In each hinge corner of a hollow stainless door leaf, something solid must hold the pivot pin and back the spot where the open leaf hits its buffer.

- **Leaf:** 1.2 mm sheet of 304 with 1.2 mm inside bends; 21.4 mm clear depth in the corner. The pivot axis lies 8 mm behind the outer face and 12 mm from the side.
- **Pin:** shank 10.04 mm in diameter, reaching 16 mm in from the leaf's top or bottom edge, through the sheet. It must not turn or work loose.
- **Buffer:** 20 mm in diameter, on the outer face, 60 mm from the pivot and 13.2 mm from that same edge.
- **Load:** a 250 N push on the open door, 489 mm from the pivots, is shared by two corners. It puts 1020 N on each buffer and 900 N on each pivot.
- **Room:** 82 mm from the pivot toward the leaf's middle, and 60 mm in from the top or bottom wall.
- **Number:** 2400 a year.

The pin and the buffer load the leaf 60 mm apart, and the 1.2 mm face alone would dent under the buffer. One bar spans both. It is 82 mm long and reaches 71.2 mm past the pivot, just beyond the buffer's far edge at 70. At 24 mm high it lies centred behind the buffer.

The largest bending is at the buffer: 900 N x 60 mm over 24 x 21.2²/6 mm³ gives 30 MPa.

I mill it from flat bar of 304, the same steel as the leaf, because it is welded in. The thickness of 21.2 mm leaves 0.2 mm to slide it into the 21.4 mm corner. Its four 24 mm edges have a 1.5 mm radius, which clears the 1.2 mm bend at the leaf's side. The edges round its upper and lower faces are chamfered 0.8.

The pin's seat is a 10 mm hole right through. Of the 16 mm shank, 14.8 mm sits in it as a press fit. It is reamed in the set-up that cuts the outline, so the pivot is true to the faces that locate the block.

CAD program (CadQuery, mm):

```python
"""Hinge block. Welded into a hinge corner of the leaf; the pivot is its y axis."""

import cadquery as cq

T = 1.2  # cabinet sheet, bent at an inside radius of one thickness
DOOR_W = 524
PIVOT_X = -250
PIVOT_DEPTH = 8
PIVOT_SHANK = 10
HINGE_BLOCK, BLOCK_R, BLOCK_CHAMFER = (82, 24, 21.2), 1.5, 0.8  # it reaches behind the place that meets the door stop
HINGE_BLOCK_AT = (T + (HINGE_BLOCK[0] - DOOR_W) / 2 - PIVOT_X, PIVOT_DEPTH - T - HINGE_BLOCK[2] / 2)

long, high, thick = HINGE_BLOCK
block = (
    cq.Workplane("XZ")
    .moveTo(*HINGE_BLOCK_AT)
    .rect(long, thick)
    .extrude(high / 2, both=True)
    .edges("|Y")
    .fillet(BLOCK_R)
    .faces("<Y or >Y")
    .edges()
    .chamfer(BLOCK_CHAMFER)
)
pivot_hole = cq.Workplane("XZ").circle(PIVOT_SHANK / 2).extrude(high, both=True)

result = block.cut(pivot_hole)
```
